- Sheet for the magnet-carrying core of a servo rotor: 56 sheets make a core 28 mm long. 1.12 million sheets a year.
- Shaft: 16.96 mm seat, with one keyway 3 mm wide and 1.1 mm deep. The sheets are bonded to it.
- Magnets: two rows of ten, each row over half the core. Each magnet has an inner radius of 10.72 mm and spans 31°, one every 36°.
- The stator has twelve slots, so each row's torque ripples every 6°. The second row should sit 3° round from the first to cancel it.
- The magnets are bonded on and need to be placed by the core itself.
- Peak torque 1.92 N m, both ways; 5,000 rpm.
- The core must run true on the shaft.

Two rows 3° apart would normally need two sheets or two keyways. One sheet does both if its tab lies 1.5° off the symmetry line of the magnets: turn half the stack over and the offset changes sign, which gives 3°.

The outline is 21.4 mm across, 0.02 mm under the magnets for the adhesive. Ten ribs, 0.8 mm wide and 0.5 mm high, stand between the magnets. The gap there is 5°, or 0.93 mm, so each magnet is placed within less than 0.1 mm.

The bore is 17 mm, with a tab 2.96 mm wide and 1 mm deep. Even without the bond, peak torque puts 1,920/8 = 240 N on 56 tabs, about 4 N each.

The sheets are stamped from 0.5 mm M400-50A. Bore and outline are cut at one station of the die, so they stay concentric.

The part in build123d (millimetres):

```python
"""Rotor lamination. The tab lies half the skew off the poles, so a stack that is turned over gives the second row."""

from build123d import *

SHEET = 0.5
POLES = 10
SKEW = 3
CORE_OD = 21.4
CORE_BORE = 17
POLE_RIB = (0.8, 0.5)
CORE_KEY = (3, 1)

with BuildPart() as sheet:
    with BuildSketch():
        Circle(CORE_OD / 2)
        with PolarLocations(CORE_OD / 2, POLES, 180 / POLES + SKEW / 2):
            Rectangle(2 * POLE_RIB[1], POLE_RIB[0])
        Circle(CORE_BORE / 2, mode=Mode.SUBTRACT)
        with Locations((CORE_BORE / 2, 0)):
            Rectangle(2 * CORE_KEY[1], CORE_KEY[0] - 0.04)
    extrude(amount=SHEET)

result = sheet.part
```
